When a rover's rocker reaches the end of its swing, a fixed peg on the body must catch it. The peg stands in a 16 mm deep reamed 14 mm hole in an aluminium block and, measured from that block's face, passes a 15.5 mm hole in the hood at 18.5 to 20 mm and carries a polyurethane sleeve, 14 mm bore and 20 mm long, from 23 to 43 mm. The rocker presses the sleeve with up to 1100 N from either side, centred at 33.5 mm. It works in dry, sandy air, with a felt seal round it at the hood, and four are needed a year.

Bending at the block's face sets the material: 1100 × 33.5 = 36,900 Nmm, and a 13.92 mm round has a section modulus of 265 mm³, so the stress is about 140 MPa. It reverses with each side's stop. Quenched and tempered 42CrMo4 carries this with a wide margin, and nickel protects it from rust.

The pin is 59 mm long and nearly plain. Its first 16 mm are 14.04 mm across, a press fit that fills the block's hole. The remaining 43 mm are 13.92 mm, so the sleeve slips on and can be glued, and the pin clears the hood. I turn the press seat first, then hold the pin by it and take light cuts along the slender part. Both ends are chamfered 0.5 mm, which helps to start the pin and the sleeve.

CAD program (FreeCAD, mm):

```python
"""Stop pin. z runs outward from the rover's middle: the press seat starts at z = 124, and the block's face is at z = 140."""

import FreeCAD as App
import Part
from FreeCAD import Vector

PRESS = 0.04
PILOT = 0.08
LEAD_IN = 0.5
TRACK = 420
OUTER_WALL = 2
INNER_TUBE = 40
PLATE_T = 4
STOP_D = 14
BUFFER_L = 20
STOP_GAP = 1
BLOCK_T = 16
BLOCK_FACES = (69, 124)
PLATE_IN = (TRACK - INNER_TUBE) / 2 - OUTER_WALL
BUFFER_AT = PLATE_IN - PLATE_T - STOP_GAP - BUFFER_L
STOP_PIN = [(STOP_D + PRESS, BLOCK_FACES[1] + BLOCK_T), (STOP_D - PILOT, BUFFER_AT + BUFFER_L)]  # 140 MPa at the block's face, with 1100 N on the sleeve

start = BLOCK_FACES[1]
(seat_d, seat_end), (pilot_d, pilot_end) = STOP_PIN
seat_r, pilot_r = seat_d / 2, pilot_d / 2

# Half section in the XZ plane, with chamfered ends and a short taper between the two diameters
points = [
    Vector(0, 0, start),
    Vector(seat_r - LEAD_IN, 0, start),
    Vector(seat_r, 0, start + LEAD_IN),
    Vector(seat_r, 0, seat_end),
    Vector(pilot_r, 0, seat_end + LEAD_IN),
    Vector(pilot_r, 0, pilot_end - LEAD_IN),
    Vector(pilot_r - LEAD_IN, 0, pilot_end),
    Vector(0, 0, pilot_end),
]
half = Part.Face(Part.makePolygon(points + points[:1]))

result = half.revolve(Vector(0, 0, 0), Vector(0, 0, 1), 360)
Part.show(result)
```
